- Shields the side of a steel clamp block, close to a welding arc, from spatter.
- Datum: the lower inner corner of the block's side face, which is 152 mm long.
- It must cover the mouth of a 10 mm pin hole at 16 mm along and 42.5 mm up.
- M5 threads in the block, 9 mm deep, at 26 and 54 mm along, both 24.5 mm up.
- Other pins, from 66 mm up, must stay within reach. Air hoses lie below the face.
- Spatter is knocked off by hand, and the shield is renewed when worn.
- Both sides of eight clamps in a cell: 320 a year.

Spatter hardly sticks to brass, because it carries the heat away quickly, so what lands can be knocked off. That settles the material: C260 sheet, 6 mm thick, which takes hits for a long time before it needs changing.

The shape is a plain rectangle of 84 x 48 mm with 2 mm corners. On the block it reaches from 6 to 90 mm along and from 0.5 to 48.5 mm up. So it covers the whole mouth of the pin hole, keeps off the hoses, and leaves the upper pins free.

Two 5.5 mm holes take M5 button screws, so a worn cheek comes off with one key. The outline is symmetrical about the line of the holes, and the same piece therefore fits either side of a block.

It is laser-cut and tumbled, which takes the burr off. It needs no coating.

CAD program (CadQuery, mm):

```python
"""Cheek."""

import cadquery as cq

CLEAR = {3: 3.4, 4: 4.5, 5: 5.5, 6: 6.6, 8: 9, 10: 11, 12: 13.5, 16: 17.5, 20: 22}  # ISO 273, medium

CHEEK = (84, 48, 6)
CHEEK_BOLTS = [(-22, 0), (6, 0)]


def make_cheek():
    """Keeps spatter off the clamp block. The origin is the middle of its back, 48 along and 24.5 up from the corner that the brief measures from."""
    return (
        cq.Workplane("XY")
        .box(*CHEEK, centered=(True, True, False))
        .edges("|Z")
        .fillet(2)
        .pushPoints(CHEEK_BOLTS)
        .circle(CLEAR[5] / 2)
        .cutThruAll()
    )


result = make_cheek()
```
